- Carries a robot arm's link on a reducer's output bearing, and takes torque from the flexible cup gear.
- Datum: the output face, on the axis.
- Link: 18 mm spigot 3 mm long, eight M6 screws on 34 mm, and a 21 × 1.5 mm O-ring on the face.
- A 12 mm cable tube passes through.
- Shaft seal for 45 mm, from height 1.3 to 5.3.
- Rollers: 26 crossed, 5 × 4.8 mm, on a 50 mm circle at height 11, inside a race of 51 mm bore.
- Cup: its boss, 31.99 mm across and 2 mm thick with a 16 mm bore, seats at height 16. It has nine 4.5 mm holes on 24 mm and three 3 mm reamed holes on 27 mm. Outside the boss its underside stays 1.25 mm above the seat.
- Loads: 69 N m torque; 90 N m tilting, up to 783 N a roller.
- 2,000 a year.

One piece serves as inner race, seal track and link mount, so it is 100Cr6: a forged disc, turned from both sides. Only the raceway and the 45 mm track are hardened; the middle stays soft for its threads.

A collar 1.2 mm high, with a 32 mm recess, centres the cup with 0.01 mm of play and stays under its thin wall. Nine M4 threads clamp the boss. Three 3 mm dowels can carry the peak alone: 69,000 / 13.5 / 3 = 1,704 N each, or 241 MPa. Their holes are reamed through the cup, so the two stay a pair.

The link centres in an 18 mm bore 4 mm deep, and its M6 threads are 7 mm deep. Where an M4 and an M6 hole lie on the same radius, their ends overlap in height and only 0.5 mm of steel separates them. The passage narrows to 14 mm, and a face groove 1.15 mm deep takes the O-ring.

CAD program (build123d, mm):

```python
"""Output flange."""

import math
from build123d import *

edge = 0.3  # chamfers and lead-ins
deburr = 0.1
drill_point = 118
pin_d, pin_press, pin_drill = 3, 0.02, 2.8  # ISO 8734 hardened dowels, m6; their seats are drilled, then reamed tight
boss_bore = 16
boss_d = 32
boss_circle = 24
boss_count = 9
boss_angle = 90
boss_screw_d, boss_screw_pitch = 4, 0.7  # ISO 7380 M4, class 10.9
boss_thread_depth = 7.2
boss_drill_depth = 8.5
dowel_circle = 27
dowel_count = 3
dowel_ream_depth, dowel_drill_depth = 4.6, 5.2  # in the flange
dowel_angle = boss_angle + 180
race_z = 1  # the output face stands proud of the race
roller_d = 5
roller_circle, roller_z = 50, 11
shoulder_r = 0.5  # at the ground shoulders of both races
roller_preload = 0.006  # the grooves are this much tighter than a roller, set by the rollers' size group
race_gap = 1  # between the lands of the two races
relief_width, relief_depth = 0.9, 0.2  # past the apex of each groove
seal_width = 4
seal_room = 1
seal_depth = seal_width + 0.3
groove_apex = (roller_d - roller_preload) / math.sqrt(2)  # from the roller's centre
groove_mouth = groove_apex - race_gap / 2  # half its width at the lands
flange_height = 16
upper_bore_depth = 4
through_bore = 14  # for the joint's cable tube
output_d = 45  # h7 pilot and hardened seal track
track_lead, track_lead_angle = 0.6, 30  # blended; kept short for the pilot's sake, so the seal goes on over a fitting cone
output_bore, output_bore_depth = 18, 4  # H7
output_circle, output_count, output_thread, output_pitch = 34, 8, 6, 1  # M6
output_thread_depth, output_drill_depth = 7, 9
face_groove_d, face_groove_width, face_groove_depth = 23, 2, 1.15  # for the load's O-ring 21 x 1.5, which seals the bore
collar_d = 35
collar_height = 1.2
shoulder_z = race_z + seal_depth + seal_room
track_taper = track_lead * math.tan(math.radians(track_lead_angle))


def raceway(side, z):
    """Corners (r, z), from below, of the 90 degree groove and its relief: side 1 in the outer race, -1 in the inner."""
    half = relief_width / 2
    lower = [(race_gap / 2, groove_mouth), (groove_apex - half, half), (groove_apex + relief_depth, half)]
    return [(roller_circle / 2 + side * r, z - h) for r, h in lower] + [(roller_circle / 2 + side * r, z + h) for r, h in lower[::-1]]


def blind_hole(d, depth, drill_d, drill_depth):
    """A hole down from z = 0 that is tapped or reamed to d, with its countersink and the drill's point."""
    core = drill_d / 2
    point = core / math.tan(math.radians(drill_point / 2))
    with BuildPart(mode=Mode.PRIVATE) as hole:
        with BuildSketch(Plane.XZ):
            Polygon((0, 0), (0, -drill_depth - point), (core, -drill_depth), (core, -depth), (d / 2, -depth),
                    (d / 2, -deburr), (d / 2 + deburr, 0), align=None)
        revolve(axis=Axis.Z)
    return hole.part


def corners(sketch, *points):
    """The sketch's vertices at these points."""
    return [sketch.vertices().sort_by_distance((*point, 0))[0] for point in points]


land, top = (roller_circle - race_gap) / 2, flange_height + collar_height
step_z = flange_height - upper_bore_depth
with BuildPart() as flange:
    with BuildSketch(Plane.XZ) as section:
        Polygon((output_bore / 2, 0), (output_d / 2 - track_taper, 0), (output_d / 2, track_lead), (output_d / 2, shoulder_z), (land, shoulder_z),
                *raceway(-1, roller_z), (land, flange_height), (collar_d / 2, flange_height), (collar_d / 2, top), (boss_d / 2, top), (boss_d / 2, flange_height),
                (boss_bore / 2, flange_height), (boss_bore / 2, step_z), (through_bore / 2, step_z),
                (through_bore / 2, output_bore_depth), (output_bore / 2, output_bore_depth), align=None)
        chamfer(corners(section, (output_bore / 2, 0), (land, shoulder_z), (land, flange_height), (boss_d / 2, top),
                        (boss_bore / 2, flange_height), (through_bore / 2, step_z), (through_bore / 2, output_bore_depth)), edge)
        fillet(corners(section, (output_d / 2, shoulder_z), (output_bore / 2, output_bore_depth)), shoulder_r)
        fillet(corners(section, (output_d / 2, track_lead)), edge)
    revolve(axis=Axis.Z)
    with BuildSketch():
        Circle((face_groove_d + face_groove_width) / 2)
        Circle((face_groove_d - face_groove_width) / 2, mode=Mode.SUBTRACT)
    extrude(amount=face_groove_depth, mode=Mode.SUBTRACT)
    with Locations((0, 0, flange_height)):
        with PolarLocations(boss_circle / 2, boss_count, boss_angle):
            add(blind_hole(boss_screw_d, boss_thread_depth, boss_screw_d - boss_screw_pitch, boss_drill_depth), mode=Mode.SUBTRACT)
        with PolarLocations(dowel_circle / 2, dowel_count, dowel_angle):
            add(blind_hole(pin_d - pin_press, dowel_ream_depth, pin_drill, dowel_drill_depth), mode=Mode.SUBTRACT)
    with Locations(Rot(180, 0, 0)):
        with PolarLocations(output_circle / 2, output_count):
            add(blind_hole(output_thread, output_thread_depth, output_thread - output_pitch, output_drill_depth), mode=Mode.SUBTRACT)

result = flange.part
```
